We need the middle body of a servo motor, 114 mm long between two end shields. It holds the stator and carries its heat out. z runs from the front joint, y is up.

- Stator stack: 90.1 mm across, z 16 to 96, put in from the rear; a keyway 3.7 wide and 2 deep lies at 70° at mid-length
- Front shield: spigot 88.92 × 3 mm; rear shield: 89.92 × 3 mm
- Both shields: M5 screws at (±23, ±45), reaching 13 mm in at the front and 12 at the rear; 3 mm dowel at (17, 45.3)
- The shields' outline is 97.2 mm round, with a flat top 55.2 wide at y 49.6 and screw lugs below
- A 3.2 mm wire sleeve passes the stack at 106°
- Nameplate 52 × 24 mm on top, two 2.5 mm rivets 45 apart

Torque is 11 N m, with the stack at up to 120 °C. Quantity: 1,500 a year.

Everything the housing needs along its length is the same at every section: round wall, flat top, screw ribs, wire channel. That makes it a sawn length of 6063 profile. Turning it from solid bar would cut most of the metal away.

The profile is 96 mm round, so 3 mm of wall remains over the stack and the shields stand 0.6 mm proud, which hides the joint. The extruded bore is 88 mm. It is bored to 89 at the front and to 90 from z 16 on; the 0.5 mm shoulder stops the stack.

The fit is 0.1 mm tight when cold, but aluminium grows away from steel and frees it near 117 °C. A threaded M5 hole at 70° therefore takes a dog-point screw into the stack's keyway. It carries 11 / 0.044 = 250 N. The stack is shrunk in wet with a retaining compound for 200 °C, which fills the joint when heat eases the fit: it keeps the stack against its shoulder and lets the heat across.

The 4.5 mm channel lies under the flat top, with about 2 mm of metal above it. Screw holes are tapped 15 mm deep at both ends.

CAD program (build123d, mm):

```python
"""Housing. z = 0 is the front joint; sizes that end in _AT are measured from the motor's flange face, 59 mm ahead of it."""

import math
from build123d import *

BODY_D = 96
TOP_W, TOP_H = 54, 49  # flat top: width, height above the axis
TOP_CORNER_R = 3.5
RIB_W = 9  # foot of the two lower screw ribs; their inner sides, at 45 degrees
BLEND_R = 2
SCREW_X, SCREW_Y = 23, 45
LEAD_IN = 0.5
M5 = (5, 0.8, 4.2, 5.5)
DRILL_POINT = 140
DOWEL_IN = 6
DOWEL_DRILL = 2.8
DOWEL_TIGHT = (2.98, DOWEL_IN)
DOWEL_CHIP_ROOM = 0.5
DOWEL_XY = (17, 45.3)
HOUSING_AT, HOUSING_L = 59, 114
STATOR_D = 90
HOUSING_BORE, EXTRUDED_BORE = 89, 88
CHANNEL_ANGLE, CHANNEL_R, CHANNEL_W = 106, 46.6, 4.5  # way for the wire sleeve
LOCK_ANGLE, LOCK_SCREW_L = 70, 8  # under the nameplate; its dog stands in the stack's keyway, clocks it and takes its torque
SHIELD_TAP_DEPTH, SHIELD_DRILL_DEPTH = 15, 18
PLATE_AT = 113
RIVET_X = 22.5
RIVET_HOLE = 2.5
RIVET_HOLE_DEPTH = 5.5
STACK_AT, SHEET_T, SHEETS = 75, 0.5, 160
STACK_L = SHEETS * SHEET_T
SHIELD_SCREWS = [(x, y) for y in (SCREW_Y, -SCREW_Y) for x in (SCREW_X, -SCREW_X)]


def polar(radius, angle):
    return radius * math.cos(math.radians(angle)), radius * math.sin(math.radians(angle))


def tan(angle):
    return math.tan(math.radians(angle))


def half_section(points):
    """The face to revolve about z, through (diameter, z) or (diameter, z, corner radius)."""
    with BuildSketch() as section:
        with BuildLine():
            Polyline(*[(p[0] / 2, p[1]) for p in points], close=True)
        make_face()
        for d, z, radius in (p for p in points if len(p) == 3):
            fillet(section.vertices().sort_by_distance((d / 2, z, 0))[0], radius)
    return Plane.XZ * section.sketch.face()


def blind_hole(drill, depth, thread=0, thread_depth=0):
    """A drilled hole from z = 0 downward, with its point, and its thread at the major diameter."""
    mouth = [(thread, 0), (thread, -thread_depth), (drill, -thread_depth)] if thread else [(drill, 0)]
    with BuildPart() as hole:
        revolve(half_section([(0, 0), *mouth, (drill, -depth), (0, -depth - drill / 2 / tan(DRILL_POINT / 2))]), Axis.Z)
    return hole.part


def dowel_hole(fit):
    reamed, depth = fit
    return blind_hole(DOWEL_DRILL, depth + DOWEL_CHIP_ROOM, reamed, depth)


def body_outline(proud, corner):
    """Round body with the flat top and the two lower ribs."""
    side, foot, heel = TOP_W / 2 + proud, -TOP_H - proud, TOP_W / 2 - RIB_W
    with BuildSketch() as rib:
        Polygon((side, 0), (0, 0), (0, foot + heel), (heel, foot), (side, foot), align=None)
        fillet(rib.vertices().group_by(Axis.Y)[0], corner)
    with BuildSketch() as outline:
        Circle(BODY_D / 2 + proud)
        RectangleRounded(TOP_W + 2 * proud, TOP_H + proud, corner, align=(Align.CENTER, Align.MIN))
        add(rib.sketch)
        mirror(about=Plane.YZ)
        fillet([v for v in outline.vertices() if abs(math.hypot(v.X, v.Y) - BODY_D / 2 - proud) < 1e-3 and abs(v.Y) > TOP_H / 2], BLEND_R)
    return outline.sketch.face()


def housing_section():
    """The extruded profile, with a wire channel under its flat top."""
    with BuildSketch() as section:
        add(body_outline(0, TOP_CORNER_R))
        Circle(EXTRUDED_BORE / 2, mode=Mode.SUBTRACT)
        with PolarLocations(CHANNEL_R - CHANNEL_W / 2, 1, CHANNEL_ANGLE):
            SlotCenterToCenter(CHANNEL_W, CHANNEL_W, mode=Mode.SUBTRACT)
    return section.sketch.face()


HOUSING_BORES = [(STATOR_D + 2 * LEAD_IN, HOUSING_L), (STATOR_D, HOUSING_L - LEAD_IN), (STATOR_D, STACK_AT - HOUSING_AT),
                 (HOUSING_BORE, STACK_AT - HOUSING_AT), (HOUSING_BORE, LEAD_IN), (HOUSING_BORE + 2 * LEAD_IN, 0)]


def lock_plane(radius):
    """Square to the lock screw, at that radius."""
    return Plane((*polar(radius, LOCK_ANGLE), STACK_AT + STACK_L / 2 - HOUSING_AT), z_dir=(*polar(1, LOCK_ANGLE), 0))


with BuildPart() as housing:
    extrude(housing_section(), HOUSING_L)
    revolve(half_section([(0, HOUSING_L), *HOUSING_BORES, (0, 0)]), Axis.Z, mode=Mode.SUBTRACT)
    with Locations(*[Location((x, y, z), (flip, 0, 0)) for x, y in SHIELD_SCREWS for z, flip in ((0, 180), (HOUSING_L, 0))]):
        add(blind_hole(M5[2], SHIELD_DRILL_DEPTH, M5[0], SHIELD_TAP_DEPTH), mode=Mode.SUBTRACT)
    with Locations(Location((*DOWEL_XY, 0), (180, 0, 0)), Location((*DOWEL_XY, HOUSING_L))):
        add(dowel_hole(DOWEL_TIGHT), mode=Mode.SUBTRACT)
    with Locations(*[Location((x, TOP_H, PLATE_AT - HOUSING_AT), (-90, 0, 0)) for x in (RIVET_X, -RIVET_X)]):
        add(blind_hole(RIVET_HOLE, RIVET_HOLE_DEPTH), mode=Mode.SUBTRACT)
    with BuildSketch(lock_plane(EXTRUDED_BORE / 2)):
        Circle(M5[0] / 2)
    extrude(amount=2 * LOCK_SCREW_L, mode=Mode.SUBTRACT)

result = housing.part
```
